A robotic mower of 14.6 kg climbs 35% slopes of wet grass on two driven wheels. This part is the soft tread of one of them.

Requirements, in mm from the wheel's axis and its inner face:
- Sits on a rim of glass-filled polypropylene: radius 107, from 0 to 42 along the axle. The rim's outer edge spans radius 104 to 107.
- The axle runs 121 above the ground.
- A trim ring of radius 101 fills the wheel's outer side from 41 to 45. Stay clear of it.
- Peak drive torque 10 N m, in both directions, without slipping on the rim.
- It should roll quietly on paving and leave no ruts.
- Sun, water, fertiliser and soil.
- 40,000 a year.

A separate tyre could creep round the rim at 10 N m, so I mould TPE directly onto the wheel, where it bonds to the polypropylene. A 3 mm lip also wraps the rim's outer edge down to radius 101.5, which leaves 0.5 mm to the trim ring.

The tread is 7 mm thick, up to radius 114. Cleats rise another 7 mm to 121. They stand in two rows of twenty, staggered by half a pitch. On paving, a single row of twenty would let the axle drop 121 × (1 − cos 9°) = 1.5 mm between cleats. With the stagger it drops 0.4 mm.

Each cleat is about 5 mm thick at its root and 2.2 at its tip, so it bites and sheds soil. The cleats taper slightly from the middle to both sides, so the mould parts at mid-width, where the two rows meet.

The model, in CadQuery:

```python
"""Tyre."""

import cadquery as cq

WALL = 3
AXLE_Z = 121  # also the radius over the cleats
TREAD_R, RIM_R, TYRE_LIP_R = 114, 107, 101.5
WHEEL_W = 45
CLEATS = 20
WEB_Y = 34


def whole(half):
    """A symmetric outline from its left half."""
    return [*half, *((x, -y) for x, y in reversed(half))]


def ring_of(solid, count, first=0):
    return (
        cq.Workplane("XY")
        .polarArray(0, first, 360, count)
        .eachpoint(lambda loc: solid.val().moved(loc))
    )


RIM_W = WHEEL_W - 3


def rim_face():
    """The rim's outside, on which the tyre is moulded."""
    return [(RIM_R - 0.3, 0), (RIM_R, WEB_Y - WALL), (RIM_R - 0.12, RIM_W)]


mid = WHEEL_W / 2
tyre = (
    cq.Workplane("XZ")
    .polyline([
        *rim_face(),
        (TYRE_LIP_R, RIM_W),
        (TYRE_LIP_R, WHEEL_W),
        (TREAD_R - 4.5, WHEEL_W),
        (TREAD_R - 4, WHEEL_W - 2),
        (TREAD_R - 0.5, WHEEL_W - 2.5),
        (TREAD_R, mid),
        (TREAD_R - 0.5, 0),
    ])
    .close()
    .revolve(360, (0, 0, 0), (0, 1, 0))
)

cleat = (
    cq.Workplane("XY", origin=(0, 0, mid))
    .polyline(whole([(TREAD_R - 5.5, 3.2), (TREAD_R - 1, 2.8), (AXLE_Z, 1.1)]))
    .close()
    .extrude(WHEEL_W - mid, taper=0.6)
)
tyre = tyre.union(ring_of(cleat, CLEATS))
tyre = tyre.union(ring_of(cleat.mirror("XY", (0, 0, mid)), CLEATS, 180 / CLEATS))

result = tyre
```
